- Side wall of a cabinet on a mobile robot, from corner to corner; one stands on each side.
- Datum: floor z = 0, vehicle middle x = y = 0. The outside follows a rectangle of 800 x 570, corner radius 70.
- Room in height: from a plate at z = 295 to a deck at z = 997. A cabinet floor lies at z = 295 to 300, its edge 2 mm inside the outside.
- Frame posts touch the wall's inner face 1.5 mm behind the outside, with M6 nuts at x = ±273, z = 316 and 976.
- At one end is a door, at the other a fixed panel; both reach to y = ±197.
- On one side the door, about 3.6 kg, hangs on hinges welded to this wall at z = 337 and 931. On the other its latch tongue hooks in at z = 783, 13 mm behind the outside.
- Indoors; people lean on it. 200 a year.

One pattern should serve both sides, so I make the panel the same at both ends; a half turn fits it to the other wall. It is 1.5 mm steel, laser cut, with the two large corners rolled.

It stands from z = 295.5 to 996.5, which leaves 0.5 mm at each end. Beside door and end panel, 3 mm from their edges, it turns inward by 12 mm. These jambs stiffen the free edges. One backs the hinges, whose pull is small: 35 N x 197/594 = 12 N. Behind the other the latch tongue hooks with 1 mm to spare. The jambs are cut away up to z = 301, to pass the cabinet floor.

Four 7.2 mm holes take M6 screws into the posts, and the play lets the fitter set the door's height and bring it flush. It can't even out the 3 mm gap beside the door, which lies along the screws; shims between posts and panel widen that on the latch side. The panel is brushed and powder coated; the one that bears the door gets its hinges welded on first.

The part in CadQuery (millimetres):

```python
"""Side panel. The one on the -y side; it wraps round both corners and turns in beside the door and the end panel."""

import cadquery as cq

LENGTH, WIDTH, CORNER = 800, 570, 70
SKIN = 1.5  # sheet of all covers and panels
CABINET_FOOT = 295
DECK_TOP = 1000
CABINET_FLOOR, DECK = 5, 3
POST_X = 273
POST_LOW, POST_TOP = CABINET_FOOT + CABINET_FLOOR, DECK_TOP - DECK
PANEL_LOW, PANEL_TOP, PANEL_SCREW_Z = CABINET_FOOT + 0.5, POST_TOP - 0.5, (316, 976)
DOOR_WIDE = 394
DOOR_GAP = 3
DOOR_HEM = 12
CLEAR = {2: 2.4, 3: 3.4, 4: 4.5, 5: 5.5, 6: 6.6, 8: 9, 10: 11}
SIDES = (-1, 1)


def block(x, y, z):
    """A box between these limits."""
    size = [b - a for a, b in (x, y, z)]
    return cq.Workplane("XY").box(*size, centered=False).translate((x[0], y[0], z[0]))


jamb = -DOOR_WIDE / 2 - DOOR_GAP - SKIN / 2
inner = LENGTH / 2 - DOOR_HEM

panel = (
    block((-LENGTH / 2, LENGTH / 2), (-WIDTH / 2, jamb + SKIN / 2), (PANEL_LOW, PANEL_TOP))
    .edges("|Z").edges("<Y").fillet(CORNER)
    .edges("|Z").edges(">Y").fillet(2 * SKIN)
    .faces("|Z").shell(-SKIN)
)
# open between the two jambs
panel = panel.cut(block((-inner, inner), (jamb - SKIN, 0), (CABINET_FOOT, DECK_TOP)))
# the jambs end above the floor
panel = panel.cut(block((-LENGTH, LENGTH), (jamb - 2 * SKIN, 0), (CABINET_FOOT, POST_LOW + 1)))

screws = (
    cq.Workplane("XZ")
    .pushPoints([(s * POST_X, z) for s in SIDES for z in PANEL_SCREW_Z])
    .circle((CLEAR[6] + 0.6) / 2)
    .extrude(WIDTH)
)
panel = panel.cut(screws)

result = panel
```
